The bar under the screen stands on two upright M16 studs, and we need the foot that each stud grows out of.

From the stud's axis: a steel cross tube 40 mm wide runs front to back beneath, with M6 threads in its top 50 mm to either side. Between tube and foot lies the 1 mm floor of a drip tray, which has to stay watertight, and the tray's rim stands 22 mm to one side. The stud must screw up and down for levelling. It brings 100 N of weight, and up to 50 N toward front or back at 200 mm above the foot. Emulsion and washing water collect here. Make 40 a year.

Fifty newtons at 200 mm above the foot, which is 220 mm above its underside, try to tip it with 11 N m. A block 140 mm long tips about its end, 120 mm from the far screw, which then holds only about 92 N. So two M6 screws through 6.6 mm holes, 100 apart, are enough.

The width is 40 mm, as wide as the tube, and leaves 2 mm to the tray's rim. The flat underside presses the tray's floor on the tube all round the screws, and a bed of sealant there keeps out what stands in the tray. Water that lands on the foot could still run down the screw holes, so the screws' heads are set in sealant too.

The stud's M16 thread goes right through 20 mm of thickness, 1.25 times its diameter, which suits aluminium. The stud turns for height, and a nut on top locks it.

The block is sawn from 6061 flat bar, drilled, tapped and anodised against the wet.

The part in build123d (millimetres):

```python
"""Stud foot."""

from functools import cache
from build123d import *

SIDES = (-1, 1)
TRAY_SCREW_Y = 50
STUD_FOOT = (40, 140, 20)
X = Vector(1, 0, 0)
Z = Vector(0, 0, 1)
CUT = Mode.SUBTRACT
STANDING = (Align.CENTER, Align.CENTER, Align.MIN)
CLEAR = {3: 3.4, 4: 4.5, 5: 5.5, 6: 6.6, 8: 9, 10: 11, 16: 18}  # up to M10 the medium holes of ISO 273


def at(point, way=Z, x=None):
    """A place whose z points along way; if that is level, its y points up."""
    return Location(Plane(point, x_dir=x or (Z.cross(way) if abs(way.Z) < 0.5 else X), z_dir=way))


def pegs(points, way, d, length, mode=Mode.ADD):
    with Locations(*(at(p, way) for p in points)):
        Cylinder(d / 2, length, align=STANDING, mode=mode)


def holes(points, way, d, depth):
    pegs(points, way, d, depth, CUT)


def through(points, d, thick):
    """Holes through a plate that lies about z = 0."""
    holes([(p[0], p[1], thick / 2) for p in points], -Z, d, thick)


@cache
def make_stud_foot():
    with BuildPart() as p:
        Box(*STUD_FOOT)
        through([(0, 0)], 16, STUD_FOOT[2])
        through([(0, f * TRAY_SCREW_Y) for f in SIDES], CLEAR[6], STUD_FOOT[2])
    return p.part


result = make_stud_foot()
```
